Needed 4,000 times a year, this upright carries one corner of a roller table: 2,400 N down, 45 Nm of bending at its top when stock is pushed along, and 63 N at its top from the side, in line with the tie below. Measured down from its top, where a flat seat 80 x 85 mm is welded on, a tie of 80 x 40 mm tube with 3 mm corners enters level from one side with its middle at 557 mm and its end 22.5 mm from the axis. A 5 mm plate, 66.5 mm across, with three tabs 6.5 mm wide reaching 34.75 mm from the axis, pushes upward with its top face at 639 mm; a 20 mm rod passes through it and up to 250 mm above it, and an 18 mm high lock nut tightened against its underside must stay within reach of a spanner. The rod stands on a foot disc, whose underside is on the floor, at most 870 mm below the upright's top.

Round S235 tube, 70 x 1.5 mm, takes the plate in its 67 mm bore and leaves the rod free inside. Direct stress at the tie's window is 2,400 N over 257 mm², about 9 MPa; bending at the top is 45 Nm over 5,400 mm³, about 8 MPa.

It is 649 mm long, so it ends 10 mm below the plate's top face. Three notches, 7 mm wide and 10 mm high, open at the lower rim: the plate is pushed in until its tabs meet the notch ends, and the load then passes by contact as well as through the weld. The rim leaves 13 mm of the lock nut for the spanner.

The tie enters a 41 x 80.7 mm window in one side, and lies on its sill while it is welded. The floor holds the foot against the push at the top, and both forces turn the upright the same way about the joint, which takes 63 N x 870 mm = 55 Nm sideways at the greatest height: to be tested. Window and notches are milled, and the tube is powder coated.

CAD program (OpenSCAD, mm):

```openscad
// Post. Stands on z = 0, with the crossbar's window toward +y.

$fn = 96;

TUBE_H = 80;
TUBE_W = 40;
WALL = 1.5;  // also of the posts
BED_TOP = 940;
MIN_HEIGHT = 800;
ROLLER_DROP = 20;
POST_D = 70;
CROSSBAR_RISE = 92;  // its middle above the post's rim
// the crossbar enters the post here and lies on the sill
WINDOW_W = TUBE_W + 1;
WINDOW_H = TUBE_H + 0.7;
WINDOW_R = 3.5;
NOTCHES = 3;
NOTCH_W = 7;
NOTCH_H = 10;
PLATE_T = 5;
DISC_T = 8;
NUT_H = 18;
ROLLER_D = 60;
ROLLER_Z = BED_TOP - ROLLER_DROP;
BED_BOTTOM = BED_TOP - TUBE_H;
HEIGHT = ROLLER_Z + ROLLER_D / 2;
PLATE_Z = DISC_T + NUT_H + HEIGHT - MIN_HEIGHT;  // at the least height the lock nut lies between disc and plate
POST_Z = PLATE_Z + PLATE_T - NOTCH_H;
POST_L = BED_BOTTOM - TUBE_W - POST_Z;
WINDOW_RISE = CROSSBAR_RISE + (WINDOW_H - TUBE_H) / 2;
NOTCH_ANGLES = [for (i = [0 : NOTCHES - 1]) 360 / NOTCHES * i - 90];
EPS = 0.01;

module window() {
    translate([0, POST_D, WINDOW_RISE])
        rotate([90, 0, 0])
            linear_extrude(POST_D)
                offset(r = WINDOW_R)
                    offset(delta = -WINDOW_R)
                        square([WINDOW_W, WINDOW_H], center = true);
}

module notches() {
    for (a = NOTCH_ANGLES)
        rotate([0, 0, a])
            translate([POST_D / 2 - 2 * WALL, -NOTCH_W / 2, -EPS])
                cube([4 * WALL, NOTCH_W, NOTCH_H + EPS]);
}

module post() {
    difference() {
        linear_extrude(POST_L)
            difference() {
                circle(d = POST_D);
                circle(r = POST_D / 2 - WALL);
            }
        window();
        notches();
    }
}

post();
```
